Behind the winch of the crane model stands a small upright guard with two panels. It is a scale detail and does no work, but it sticks up where a hand grips the model, so it must not snap off easily.

It stands on top of the frame's cheek. There you have a flat land 10.8 mm long, reaching at least 2 mm to each side of a slot's centre line. A slight overhang at its ends does no harm. The slot is 7.2 mm long, 1.4 mm wide and 2.8 mm deep, and runs lengthwise. Nothing limits the height, within reason; 15 mm or so looks right at 1:50.

The finish is pale and unpainted. Yearly need: 3,000.

A sideways knock at the top tries to lever the guard out of its slot, so the root matters most. A tongue 7 mm long, 1.2 mm thick and 2.6 mm deep fills the slot with 0.1 mm a side for glue. A foot bar 11.6 mm long and 2 mm wide rests on the land, less than 1 mm over its ends, and shares the load.

From the bar two legs lean inward to a panel 12 mm wide, whose top is 15.5 mm above the land. The whole part is 2 mm thick, in pale ABS.

The two panels are recesses 0.8 mm deep on one face. They give the framed look and leave 1.2 mm of wall, so there is less thick plastic to sink. Legs, opening and recesses all draw across the thickness, so a simple two-part tool makes it.

The part in FreeCAD (millimetres):

```python
"""Winch guard."""

import FreeCAD as App
import Part
from FreeCAD import Vector

SIDES = (-1, 1)


def edges_along_y(shape):
    return [e for e in shape.Edges if abs(e.tangentAt(e.FirstParameter).y) > 0.99]


outline = [
    (-5.8, 0), (-4.4, 0), (-4.4, 4), (-2.8, 8), (2.8, 8), (4.4, 4), (4.4, 0), (5.8, 0),
    (5.8, 4.3), (4.4, 8), (6, 8), (6, 15.5), (-6, 15.5), (-6, 8), (-4.4, 8), (-5.8, 4.3),
]
points = [Vector(x, -1, z) for x, z in outline]
guard = Part.Face(Part.makePolygon(points + points[:1])).extrude(Vector(0, 2, 0))
guard = guard.makeFillet(0.8, [e for e in edges_along_y(guard) if e.CenterOfMass.z > 15.4])

bar = Part.makeBox(11.6, 2, 1.2, Vector(-5.8, -1, 0))

# tongue
tongue = Part.makeBox(7, 1.2, 2.6, Vector(-3.5, -0.6, -2.6))

result = guard.fuse(bar).fuse(tongue)

for s in SIDES:
    pocket = Part.makeBox(4.3, 0.8, 5.2, Vector(s * 2.75 - 4.3 / 2, -1, 11.8 - 5.2 / 2))
    pocket = pocket.makeFillet(0.4, edges_along_y(pocket))
    result = result.cut(pocket)

result = result.removeSplitter()
Part.show(result)
```
